- Purpose: end a Bowden sheath, let the wires inside pass, and set the line's length by screwing.
- Sheath: 3.5 mm over its plastic jacket. It must push in by hand and come out again when the actuator is changed.
- Passing through: a PTFE liner, 2.4 mm outside.
- It screws into either of two neighbours, both M5 × 0.8: a 10 mm thick aluminium bar, where a nylon-tipped screw locks it from the side, or an insulating cap threaded 13 mm deep, whose end face must seat square on it.
- Load: the sheath pushes along the axis with 285 N in daily use and 585 N at short peaks.
- Adjusted with a small open spanner. Treatment room.
- Six per device, 120 a year.

This is a hollow M5 screw, and the question is how much metal the bore leaves. The liner needs 2.5 mm. At the thread relief, 4 mm across, that leaves π/4 × (4² − 2.5²) = 7.7 mm². The 585 N peak gives 76 MPa there, well within free-cutting brass.

The sheath sits in a 3.4 mm socket, 8 mm deep, which grips the jacket by 0.1 mm. A 0.5 mm lead-in helps it start. It bears on a floor of 4.2 mm², at 140 MPa in the peak.

I turn it from 7 mm hexagon bar, so the spanner flats come free. The hexagon is 7 mm long, and its underside gives the cap a square seat. Above it a 6 mm neck, 3 mm long, carries the socket's mouth. The threaded shank is 11.5 mm long, relief included, so it can fill the bar and stays clear of the cap's thread end.

The part in build123d (millimetres):

```python
"""Terminal. A hollow M5 screw that seats the sheath and sets the line's length."""

from build123d import *

TERMINAL_THREAD, TERMINAL_AF, TERMINAL_HEX, TERMINAL_NECK_D, TERMINAL_NECK = 11.5, 7, 7, 6, 3
TERMINAL_RELIEF, TERMINAL_LEAD_IN = 1.5, 0.5
TERMINAL_BORE = 2.5
TERMINAL_SOCKET = 3.4
TERMINAL_SOCKET_DEPTH = 8


def turned(profile):
    """A solid of revolution about z through points (diameter, z)."""
    with BuildPart() as piece:
        with BuildSketch(Plane.XZ):
            Polygon(*[(d / 2, z) for d, z in profile], align=None)
        revolve(axis=Axis.Z)
    return piece.part


def terminal_profile():
    top = TERMINAL_HEX + TERMINAL_NECK
    return [(4, -TERMINAL_THREAD), (5, 0.5 - TERMINAL_THREAD), (5, -TERMINAL_RELIEF), (4, -TERMINAL_RELIEF), (4, 0), (9, 0), (9, TERMINAL_HEX),
            (TERMINAL_NECK_D, TERMINAL_HEX), (TERMINAL_NECK_D, top - 0.3), (TERMINAL_NECK_D - 0.6, top)]


SOCKET_FLOOR = TERMINAL_HEX + TERMINAL_NECK - TERMINAL_SOCKET_DEPTH

top = TERMINAL_HEX + TERMINAL_NECK
with BuildPart() as terminal:
    add(turned([(TERMINAL_BORE, -TERMINAL_THREAD), *terminal_profile(), (TERMINAL_SOCKET + 2 * TERMINAL_LEAD_IN, top), (TERMINAL_SOCKET, top - TERMINAL_LEAD_IN),
                (TERMINAL_SOCKET, SOCKET_FLOOR), (TERMINAL_BORE, SOCKET_FLOOR)]))
    with BuildSketch():
        RegularPolygon(TERMINAL_AF / 2, 6, major_radius=False)
    extrude(amount=20, both=True, mode=Mode.INTERSECT)

result = terminal.part
```
